- One of four legs under a 24 kg drone; it joins the body to a landing skid and leans 21 degrees from vertical.
- Each end stands in a socket of 18.1 mm bore, 30 mm deep. The sockets' floors are 363.3 mm apart.
- An M3 screw crosses each socket 15 mm from its floor, parallel to the skid.
- A pinched brace grips the leg 243 mm from the lower floor.
- Worst load: a 3 g landing on one skid, 356 N straight up at the foot. The lever from skid to brace is 91 mm.
- A bent leg must slide out downward along its own axis.
- Wet, with detergent. 600 a year.

The landing bends the leg most at the brace: 356 N x 91 mm = 32 N m. The sockets set the outside at 18 mm, so wall and alloy are what I can choose.

A 1 mm wall gives a section modulus of 215 mm3 and 151 MPa, plus 6 MPa from the push along the leg. In 7075-T6, with a yield near 500 MPa, that leaves a factor of about three at a weight of only 54 g.

The leg is plain tube, sawn to 363.3 mm so that it fills the space between the floors. Nothing stands out from it, so it draws down through the brace once the cross screws are out, the skid is off and the brace is slack. The 3.4 mm cross holes lie 15 mm from each end, inside the sockets and on the sides that a splaying leg stresses least. It is anodised against the wet.

The model, in CadQuery:

```python
"""Leg."""

import math
import cadquery as cq

ARM_Z = 409
PLATE = 3
CLAMP_H = 19
FLOOR_Z = ARM_Z - CLAMP_H - PLATE
FOAM_D = 36
LEG_D = 18
LEG_SPLAY = 21
SKID_Z = FOAM_D / 2
LEG_RUN = (FLOOR_Z - SKID_Z) / math.cos(math.radians(LEG_SPLAY))  # skid axis to the bottom plate
LEG_FOOT = 12
LEG_HEAD = 20
SOCKET_DEPTH = 30
LEG_L = LEG_RUN - LEG_FOOT - LEG_HEAD
CLEAR = {3: 3.4, 4: 4.5, 5: 5.5, 6: 6.6, 8: 9}

LEG_BOLT = SOCKET_DEPTH / 2
d = LEG_D
wall = 1
length = LEG_L
cross = [(CLEAR[3], LEG_BOLT), (CLEAR[3], LEG_L - LEG_BOLT)]

p = cq.Workplane("XY").circle(d / 2).circle(d / 2 - wall).extrude(length)
for size, z in cross:
    p = p.cut(cq.Workplane("XZ").center(0, z).circle(size / 2).extrude(d, both=True))

result = p
```
